Two ABS fuselage shells, 1.25 mm thick, butt together along the belly of an unmanned glider. Design the piece that joins them from inside.

Datum: x = 0 on the seam, y aft from the nose, z up. The shells' outer belly line runs through z = -76 at y = 20, -89 at 350, -84 at 560, -52 at 870 and -31 at 980. The nose cap's spigot ends at y = 30 and the motor bulkhead starts at y = 968, so stay between them. Five formers and a 3 mm keel are cut to stand on your piece. A 10 mm wide landing skid is fixed outside, below it.

A 10 g belly landing brings 440 N up through the skid. Expect dust and 0 to 35 °C. One is needed a year.

The shells are ABS, so an ABS strip can be cemented to both with the same solvent cement and expands with them. The belly curves along its length and slightly across, so I form the strip to that shape. A flat strip would pull away from the shells at its edges.

It is 24 mm wide, which gives each shell a lap of about 12 mm. Over the 936 mm length that is some 11,000 mm² a side. If the whole 440 N had to pass through one lap in shear, it would see 0.04 MPa.

The thickness is 1 mm, a little less than the shells, and a 0.15 mm gap is left for cement. The ends stop at y = 31 and 967, 1 mm clear of the nose cap's spigot and the bulkhead.

CAD program (CadQuery, mm):

```python
"""Seam strip."""

from math import copysign, cos, pi, sin
import cadquery as cq

GLUE = 0.15  # bond line
POD = [(20, 43, -76, -14), (112, 51, -84, 10), (230, 57, -88, 32), (350, 59, -89, 47), (450, 59, -88, 55), (560, 56, -84, 60),
       (670, 52, -76, 60), (780, 48, -65, 55), (870, 45, -52, 48), (930, 40, -41, 40), (980, 31, -31, 31)]
POD_FULL, POD_WALL = 2.5, 1.25
NOSE_SPIGOT = 10
POD_END = POD[-1][0]
STRIP_W, STRIP_T = 24, 1  # laps the keel seam inside
BULKHEAD_T = 12


def pod_section(y, half, belly, back, inset=0):
    def full(v):
        return copysign(abs(round(v, 9)) ** (2 / POD_FULL), v)
    turns = [k * pi / 8 for k in range(16)]
    points = [cq.Vector((half - inset) * full(sin(t)), y, (belly + back) / 2 - ((back - belly) / 2 - inset) * full(cos(t))) for t in turns]
    return cq.Wire.assembleEdges([cq.Edge.makeSpline(points, periodic=True, parameters=list(range(17)))])


def pod_body(inset=0):
    return cq.Workplane(obj=cq.Solid.makeLoft([pod_section(*row, inset) for row in POD]))


STRIP_INSET = POD_WALL + GLUE + STRIP_T
STRIP_START = POD[0][0] + NOSE_SPIGOT + 1
STRIP_END = POD_END - BULKHEAD_T - 1

# Both pod halves are cemented onto it, each with a lap of half its width
keel = (
    cq.Workplane("XY", origin=(0, STRIP_START, -120))
    .box(STRIP_W, STRIP_END - STRIP_START, 95, centered=(True, False, False))
)
result = pod_body(POD_WALL + GLUE).cut(pod_body(STRIP_INSET)).intersect(keel)
```
